Two of these free-rolling wheels carry the front of a light toy car, so 100,000 are needed a year. Each is pushed for good onto a 2.5 mm steel axle that lies 20 mm above the floor and ends 30 mm from the car's centre line, with its last 5 mm knurled to 2.65 mm. A loose washer on the car's side has its outer face 22.7 mm from the centre line and wants about 0.5 mm of play, and nothing may stand further out than 40 mm. The car weighs 175 g, but a child snapping parts on can put 15 N on one wheel; use is indoors, on hard floors and rugs.

The axle height fixes the diameter at 40 mm. Polypropylene is cheap and tough, and it lets a knurl bite without cracking.

The bore is 2.44 mm, so the 2.65 mm knurl cuts in by about 0.2 mm. A stop 6 mm behind the outer face meets the axle's end, which puts that face 36 mm from the centre line without a gauge. A 1.6 mm hole runs on through the stop to the outer face.

The hub reaches 12.8 mm in from the outer face. It ends at 23.2 mm and leaves 0.5 mm of play at the washer.

The tread tapers slightly inward for the mould, so its outer edge may take all 15 N, 5.4 mm beyond the axle's end. That bends the 5.2 mm hub with 81 N·mm, about 6 MPa, which is low for polypropylene.

Six spokes, 2.2 mm thick, join hub and rim. They narrow from 7.4 mm at the axis to 4 mm at the rim, and the windows between them save material.

CAD program (FreeCAD, mm):

```python
"""Front wheel. Origin in the middle of the outer face, 36 mm from the car's centre line; the hub points toward -z, to the car."""

import FreeCAD as App
import Part
from FreeCAD import Vector
from math import cos, radians, sin, tan

DRAFT = 1
FIT_DRAFT = 0.5
ROOT_R = 0.5  # inside corners of mouldings
FRONT_D = 40
WHEEL_W = 7
FRONT_RIBS = 108
RIB_H = 0.25
RIM_T, RIM_LIP = 1.7, 0.6
SPOKES, SPOKE_T = 6, 2.2
FRONT_SPOKE = (7.4, 4)
WINDOW_R = 1
HUB_D, HUB_L, HUB_VENT_D = 5, 12.8, 1.6
AXLE_D = 2.5
AXLE_PRESS = 0.06
AXLE_STOP = 6
LEAD_IN = 0.3


def lean(height, angle=DRAFT):
    """How far a drafted wall leans in over its height."""
    return height * tan(radians(angle))


def polygon(points):
    """A closed wire through the points."""
    return Part.makePolygon(points + points[:1])


def drafted(outline, start, height, angle=DRAFT):
    """An outline extruded from z = start, up or down; it narrows as it goes. Its points run counterclockwise."""
    inset = lean(abs(height), angle)
    up = Vector(0, 0, 1)
    end = []
    for i, point in enumerate(outline):
        n1 = up.cross(point - outline[i - 1]).normalize()
        n2 = up.cross(outline[(i + 1) % len(outline)] - point).normalize()
        end.append(point + (n1 + n2) * (inset / (1 + n1.dot(n2))) + Vector(0, 0, start + height))
    begin = [point + Vector(0, 0, start) for point in outline]
    return Part.makeLoft([polygon(begin), polygon(end)], True, True)


def turned(points):
    """A profile of (radius, z) points revolved about the z axis."""
    face = Part.Face(polygon([Vector(r, 0, z) for r, z in points]))
    return face.revolve(Vector(0, 0, 0), Vector(0, 0, 1), 360)


diameter = FRONT_D
ribs = FRONT_RIBS
spoke = FRONT_SPOKE

tip, root, bore = diameter / 2, diameter / 2 - RIB_H, diameter / 2 - RIM_T
corners = [(r, 360 / ribs * (k + f)) for k in range(ribs) for r, f in ((tip, -0.2), (tip, 0.2), (root, 0.5))]
tread = [Vector(r * cos(radians(a)), r * sin(radians(a)), 0) for r, a in corners]
part = drafted(tread, -RIM_LIP, RIM_LIP - WHEEL_W, FIT_DRAFT)

# hollow of the rim
hollow = Part.makeCone(bore + lean(WHEEL_W - RIM_LIP), bore + lean(SPOKE_T), WHEEL_W - RIM_LIP - SPOKE_T, Vector(0, 0, -WHEEL_W))
hollow = hollow.makeFillet(ROOT_R, [e for e in hollow.Edges if e.CenterOfMass.z > -RIM_LIP - SPOKE_T - 0.01])
part = part.cut(hollow)

# the rim's lip, and the hub
lip = turned([(bore, -RIM_LIP), (root - 0.1, -RIM_LIP), (root - 0.4, 0), (bore + 0.1, 0)])
hub = turned([
    (0, -RIM_LIP - SPOKE_T),
    (HUB_D / 2 + 0.9, -RIM_LIP - SPOKE_T),
    (HUB_D / 2 + lean(HUB_L - WHEEL_W / 2), -WHEEL_W / 2 - 0.4),
    (HUB_D / 2, -HUB_L),
    (0, -HUB_L),
])
part = part.multiFuse([lip, hub]).removeSplitter()

# windows between the spokes
depth = SPOKE_T + ROOT_R
disc = Part.makeCylinder(bore - 0.05, depth, Vector(0, 0, -RIM_LIP - depth))
arm = Part.Face(polygon([
    Vector(0, -spoke[0] / 2, -RIM_LIP - depth),
    Vector(bore, -spoke[1] / 2, -RIM_LIP - depth),
    Vector(bore, spoke[1] / 2, -RIM_LIP - depth),
    Vector(0, spoke[0] / 2, -RIM_LIP - depth),
])).extrude(Vector(0, 0, depth))
arms = [arm.rotated(Vector(0, 0, 0), Vector(0, 0, 1), 360 / SPOKES * k) for k in range(SPOKES)]
windows = [
    w.makeFillet(WINDOW_R, [e for e in w.Edges if e.BoundBox.ZLength > depth / 2])
    for w in disc.cut(arms).Solids
]
part = part.cut(windows)

# the axle's seat, with its stop and lead-in
seat = (AXLE_D - AXLE_PRESS) / 2
part = part.cut(turned([
    (0, 0),
    (HUB_VENT_D / 2 + lean(AXLE_STOP), 0),
    (HUB_VENT_D / 2, -AXLE_STOP),
    (seat, -AXLE_STOP),
    (seat, LEAD_IN - HUB_L),
    (seat + LEAD_IN, -HUB_L),
    (0, -HUB_L),
]))

result = part.removeSplitter()
Part.show(result)
```
